- A hollow link between two rotary joints in a robot's wrist. Two are used in each arm, six a year.
- The joints' axes meet at 60 degrees, and each joint's plane is 42.8 mm from the meeting point.
- At each end the link is bonded to a metal ring, 60 mm across, from 10.5 to 15.5 mm inside the joint's plane. The ring has a notch 3 mm wide and 3 long in its inner end, on the inside of the bend.
- Outside, the rings are 64 mm across and the link should run on flush. A band 69 mm across covers each joint to 10 mm from its plane, and the link must stay clear of it.
- Inside go half a drive at each end: one is 58 across to 23 mm deep and smaller parts to 26; the other is 58 to 17, 56 over its screws' heads to 19.5, 46 to 38 and 19 to 41. A flat cable joins them.
- Load: 7 N m of torque and 8 N m of bending.
- Light, on show, in a cold rink.

What settles this link is the room inside: two drives reach into it from both ends and a cable folds between them. It has to be a thin bent shell, and a 60 degree hollow bend is simple to sinter in PA12 and awkward to machine.

Each end is straight to 16 mm from the joint's plane, 64 across, with a 60.2 mm bore that leaves 0.1 a side for adhesive. A small key in the bore enters the ring's notch, so both rings are bonded at the right angle without a jig. Between the ends the axis follows a 46.4 mm radius.

The bend's wall is 2 mm. It is drawn in by 3 mm on the outer side and 1 on the inner. Even there 8 N m gives only 8000 / 5110 = 1.6 MPa.

The bond is short, 5 mm, but on a 30 mm radius. The 7 N m is 233 N over 940 mm², or 0.25 MPa. The 8 N m of bending loads it more: 8000 / (π x 30² x 5) = 0.57 MPa at the worst point. Together they make 0.62 MPa, which is still low for epoxy on nylon.

The model, in CadQuery:

```python
"""Wrist link."""

import math
import cadquery as cq

WRIST_LEG = 42.8
WRIST_BEND = 60
WRIST_STRAIGHT = 16
WRIST_WAIST = 3
WALL = 2.3
GLUE_GAP = 0.1
CLOCK_NOTCH = 3
LINK = 64
BAND_W = 20
D = 58
FERRULE = 15.5
FLIP = cq.Location((0, 0, 0), (180, 0, 0))


def link_start():
    """The link begins 0.5 beyond the band's edge; under the band lies the metal ring, here called the ferrule."""
    return BAND_W / 2 + 0.5


def link_end():
    """Along +z from the joint's plane: the collar with the bore that a ferrule is bonded in, with its lead-in and its key."""
    r, start, end = D / 2 + 1 + GLUE_GAP, link_start(), FERRULE + 0.5
    key = (
        cq.Workplane("XY", origin=(0, -r - 1, end - CLOCK_NOTCH))
        .box(CLOCK_NOTCH - 2 * GLUE_GAP, r + 1 - D / 2 - 0.35, CLOCK_NOTCH, centered=(True, False, False))
    )
    return (
        cq.Workplane("XY", origin=(0, 0, start))
        .circle(LINK / 2)
        .circle(r)
        .extrude(WRIST_STRAIGHT - start)
        .faces("<Z")
        .edges(cq.selectors.RadiusNthSelector(0))
        .chamfer(0.4)
        .union(key)
    )


TO_BEND = cq.Location((0, 0, 0), (0, 0, 90))
WRIST_NEXT = cq.Location((0, 0, WRIST_LEG), (0, WRIST_BEND, 0)) * cq.Location((0, 0, WRIST_LEG))
WRIST_ENDS = [TO_BEND, WRIST_NEXT * FLIP * TO_BEND]


def wrist_bend(wall):
    """The bend between the two collars, drawn in on its outer side."""
    radius = (WRIST_LEG - WRIST_STRAIGHT) / math.tan(math.radians(WRIST_BEND / 2))
    rings = []
    for k in range(11):
        waist = WRIST_WAIST * math.sin(math.pi * k / 10) ** 2
        at = cq.Location((radius, 0, WRIST_STRAIGHT), (0, WRIST_BEND * k / 10, 0)) * cq.Location((waist / 3 - radius, 0, 0))
        ring = cq.Wire.makeCircle(LINK / 2 - wall - waist * 2 / 3, cq.Vector(0, 0, 0), cq.Vector(0, 0, 1))
        rings.append(ring.moved(at))
    return cq.Workplane(obj=cq.Solid.makeLoft(rings))


link = wrist_bend(0).cut(wrist_bend(WALL - 0.3))
collar = link_end().val()
for end in WRIST_ENDS:
    link = link.union(cq.Workplane(obj=collar.moved(end)))

result = link
```
